One arm of a spot welding gun is live, and its three clamping bolts are not. Each bolt runs inside a steel dowel tube, 19.96 mm outside, which must line the arm up without touching it.

The arm is aluminium, 58 mm thick, with 25 mm holes. On each side lies a 2 mm insulating sheet with a 25.5 mm hole, and beyond that an earthed block, so the blocks' faces are 62 mm apart. The bolts clamp blocks, sheets and arm with 55 kN each, and all of that has to go through the sheets. The voltage is low, but cooling water and metal dust are about, and the arm gets warm. Three per gun, 3,000 a year.

The piece has to insulate, hold its size when warm and wet, and press into aluminium. Phenolic laminate does this, and turns cleanly from tube.

The outside is 25.05 mm, a 0.05 mm press in the arm's hole. Pressing closes the bore by about as much, so it is turned to 20.05 mm and ends at 20.00. That leaves 0.04 mm round the dowel tube: it slides in by hand and still lines the arm up. The wall is 2.5 mm.

Length matters most. At 61.4 mm the sleeve reaches through the arm and 1.7 mm into each sheet, so dust or water must creep round its end to get from arm to tube. It still ends 0.3 mm short of each block and takes none of the bolts' force. The outer edges have 0.5 mm chamfers to start the press.

The model, in build123d:

```python
"""Insulating sleeve. Lines a bolt hole of the fixed arm; it ends inside the sheets, and takes none of the bolt's force."""

import math
from build123d import *

LEAD_IN = 0.5
GUN_PIN_D = 20
BUSH_D = 25
GUN_ARM_T = 58
BUSH_PRESS = 0.05
ARM_SHEET_T = 2
SPACER_SPIGOT = GUN_PIN_D


def spot(axis, u, v, h):
    return Vector(*{"X": (h, u, v), "Y": (u, h, v), "Z": (u, v, h)}[axis])


def outline(corners):
    """A sketch through corners (u, v); a third number rounds the corner, or chamfers it if negative."""
    points, ends, edges = [Vector(*c[:2]) for c in corners], [], []
    for k, (point, corner) in enumerate(zip(points, corners)):
        size = corner[2] if len(corner) > 2 else 0
        back, on = (points[k - 1] - point).normalized(), (points[(k + 1) % len(points)] - point).normalized()
        half = math.radians(back.get_angle(on)) / 2
        leg = size / math.tan(half) if size > 0 else -size
        crown = point + (back + on).normalized() * (size / math.sin(half) - size) if size > 0 else None
        ends.append((point + back * leg, crown, point + on * leg))
    for (start, crown, end), following in zip(ends, ends[1:] + ends[:1]):
        if (end - start).length > 1e-6:
            edges.append(Edge.make_line(start, end) if crown is None else Edge.make_three_point_arc(start, crown, end))
        if (following[0] - end).length > 1e-6:
            edges.append(Edge.make_line(end, following[0]))
    return Face(Wire(edges))


def turned(axis, profile, at=(0, 0), mode=Mode.ADD):
    """Revolves a profile of (diameter, h), with corners as in outline."""
    origin, along, out = spot(axis, *at, 0), spot(axis, 0, 0, 1), spot(axis, 1, 0, 0)
    sketch = Plane(origin, out, out.cross(along)) * outline([(d / 2, *rest) for d, *rest in profile])
    revolve(sketch, Axis(origin, along), mode=mode)


def sleeve(bore, d, h0, h1, edge=0):
    """The profile of a plain ring or pin."""
    return [(bore, h0), (d, h0, -edge), (d, h1, -edge), (bore, h1)]


half = GUN_ARM_T / 2 + ARM_SHEET_T - 0.3
with BuildPart() as liner:
    turned("Z", sleeve(SPACER_SPIGOT + BUSH_PRESS, BUSH_D + BUSH_PRESS, -half, half, LEAD_IN))

result = liner.part
```
